A folding rotor arm needs its upper half. Datum: hinge axis, x toward the motor, z up from the joint with the lower half.

The lower half is 13.2 mm wide at the hinge and 12 at the motor, with a 14.6 mm barrel. It has 3.64 mm sockets, 0.8 deep, at x 19 and 63, where 1.7 mm screws come up from below. The motor turns about x 85.7; its bell is 23 mm across.

A 3 mm pin is the hinge's axle. Its 12.4 mm head bears on the cover's top at z 8.2. Inside, a spring of 7.2 mm outer and 5.2 mm inner diameter pushes up at z 7.0 with 37 N when the arm is open, and with up to 47 N while it is being folded.

Three 1.1 mm wires and a 0.8 mm lead pass round the spring, up to z 5.5, and out into the body. Anticlockwise from the motor's direction, the way out lies at about 195° with the arm open and 100° with it folded.

The motor lifts with up to 4.5 N. Make 60,000 a year.

Stiffness for little weight points to PA6-GF30, injection moulded as an inverted channel with 1.2 mm walls. It is 8.2 mm high at the hinge and falls toward 6.6 mm at the motor, where the bending moment runs out. Beside the barrel the moment is 4.5 × 78 = 350 N·mm. If the cover carried all of it, the stress would be about 10 MPa.

The barrel's roof lies between spring and pin head, so even the 47 N only squeeze it. A 5 mm boss under the roof centres the spring and lengthens the pin's bearing to about 3 mm.

The barrel is open from 110° to 222°, 6.5 mm high, so the wires can leave through nearly the whole fold; at its end they bend a little round the opening's edge. Left sharp, that edge, at 110°, would wear their insulation, so it is rounded to 0.5 mm, inside and out. This opening makes the cover handed.

Two bosses with 1.45 mm pilots take the screws, and their ends are the spigots that locate the cover. The motor end is cut back to a 24.15 mm circle, which clears the bell by more than 0.5 mm.

The part in CadQuery (millimetres):

```python
"""Rear cover right."""

import math
import cadquery as cq

WALL = 1.2
DRAFT = 0.75
FILLED_PILOT = 1.45
BOSS = 3.8
LEAD_IN = 0.3
ROTOR_X = 116
HINGE_X = 32.5
SWEEP = 13  # of an open arm, from square
ARM_L = (ROTOR_X - HINGE_X) / math.cos(math.radians(SWEEP))
ARM_UP = 8.2
REAR_TIP_UP = 6.6
ARM_ROOT_W, ARM_TIP_W = 13.2, 12
ARM_LEAN = 12
BARREL_D = 14.6
COVER_SCREWS = (19, 63)
COVER_SPIGOT = 0.8
WIRE_NOTCH = (110, 222, 6.5)  # from, to in degrees, height
POD_D = 24
PIN_D = 3


def slope(degrees):
    return math.tan(math.radians(degrees))


def outline(corners, inset=0.0, z=0.0, plane="XY"):
    """A closed outline, counter-clockwise through corners (x, y) or (x, y, radius), set in by inset."""
    spots = [cq.Vector(c[0], c[1]) for c in corners]
    path = cq.Workplane(plane).workplane(offset=z)
    for i, corner in enumerate(corners):
        come = (spots[i] - spots[i - 1]).normalized()
        go = (spots[(i + 1) % len(spots)] - spots[i]).normalized()
        n0, n1 = (cq.Vector(-v.y, v.x) for v in (come, go))
        reach = 1 + n0.dot(n1)
        tip = spots[i] + (n0 + n1) * (inset / reach)
        bend = [tip]
        if len(corner) == 3:
            convex = math.copysign(1, come.cross(go).z)
            radius = max(corner[2] - convex * inset, 0.2)
            centre = tip + (n0 + n1) * (convex * radius / reach)
            bend = [centre - n * (convex * radius) for n in (n0, (n0 + n1).normalized(), n1)]
        start, *arc = [(p.x, p.y) for p in bend]
        path = path.lineTo(*start) if i else path.moveTo(*start)
        if arc:
            path = path.threePointArc(*arc)
    return path.close().val()


def prism(corners, z0, z1, draft=DRAFT):
    """The outline at z0, drawn in by the draft on its way to z1."""
    wires = [outline(corners, 0.0, z0), outline(corners, abs(z1 - z0) * slope(draft), z1)]
    return cq.Workplane(obj=cq.Solid.makeLoft(wires, True))


def post(x, d, z0, z1, draft=DRAFT):
    """A round boss or hole of diameter d at z0, drawn in by the draft on its way to z1."""
    high = abs(z1 - z0)
    way = cq.Vector(0, 0, math.copysign(1, z1 - z0))
    cone = cq.Solid.makeCone(d / 2, d / 2 - high * slope(draft), high, cq.Vector(x, 0, z0), way)
    return cq.Workplane(obj=cone)


def polar(r, degrees):
    return r * math.cos(math.radians(degrees)), r * math.sin(math.radians(degrees))


def arm_width(x):
    return ARM_ROOT_W + (ARM_TIP_W - ARM_ROOT_W) * x / ARM_L


def beam(x0, x1, height, inset=0.0):
    """The upper half of an arm's beam; height gives it at root and tip."""
    sections = []
    for x in (x0, x1):
        high, half = height[0] + (height[1] - height[0]) * x / ARM_L, arm_width(x) / 2
        past = -inset * 2
        wide, narrow = half - past * slope(ARM_LEAN), half - high * slope(ARM_LEAN)
        corners = [(-wide, past), (wide, past), (narrow, high, 0.9), (-narrow, high, 0.9)]
        sections.append(outline(corners, inset, x, "YZ"))
    return cq.Workplane(obj=cq.Solid.makeLoft(sections, True))


def cover_room(tip, wall=WALL):
    a0, a1, high = WIRE_NOTCH
    edge = [polar(4, a0 - 10), polar(6, a0 - 10), (*polar(6.15, a0), 0.5), (*polar(6.98, a0), 0.5), polar(7.6, a0 - 12), polar(10, a0 - 12)]  # round inside and out, as the folded arm's wires bend over it
    return (
        beam(0, ARM_L - 4, (ARM_UP, tip), wall)
        .union(post(0, BARREL_D - 2 * wall, -1, ARM_UP - wall))
        .union(prism([*edge, polar(11, a0 + 42), polar(11, a1 - 42), polar(10, a1), polar(4, a1)], -1, high))
    )


def arm_cover(tip):
    r = (BOSS - 0.2) / 2
    flare = [(ARM_L - 16, 5), (ARM_L - 10.7, 7.2), (ARM_L - 7, 5)]  # widens the cover toward the motor
    cover = (
        beam(0, ARM_L - 6, (ARM_UP, tip))
        .union(post(0, BARREL_D, 0, ARM_UP))
        .union(prism([(x, -y) for x, y in flare] + flare[::-1], 0, tip - 1.5, ARM_LEAN + 6))
        .cut(post(ARM_L, POD_D + 0.15, 0, 10, -2))
        .cut(cover_room(tip))
    )
    for x in COVER_SCREWS:
        spigot = (
            cq.Workplane("XY", origin=(x, 0, 0))
            .circle(r)
            .extrude(-COVER_SPIGOT)
            .faces("<Z")
            .edges()
            .chamfer(LEAD_IN)
        )
        cover = cover.union(post(x, 2 * r, 0, ARM_UP + (tip - ARM_UP) * x / ARM_L - 0.6, -DRAFT))
        cover = cover.union(spigot)  # they locate it in the arm
    cover = cover.union(post(0, 5, ARM_UP - 0.5, ARM_UP - WALL - 2.2))  # lengthens the bearing and centres the spring
    pilots = (
        cq.Workplane("XY", origin=(0, 0, -1))
        .pushPoints([(x, 0) for x in COVER_SCREWS])
        .circle(FILLED_PILOT / 2)
        .extrude(5.3 + 1)
    )
    return (
        cover.cut(pilots)
        .copyWorkplane(cq.Workplane("XY", origin=(0, 0, ARM_UP)))
        .pushPoints([(0, 0)])
        .cskHole(PIN_D + 0.1, PIN_D + 0.1 + 2 * LEAD_IN, 90)
    )


result = arm_cover(REAR_TIP_UP)
```
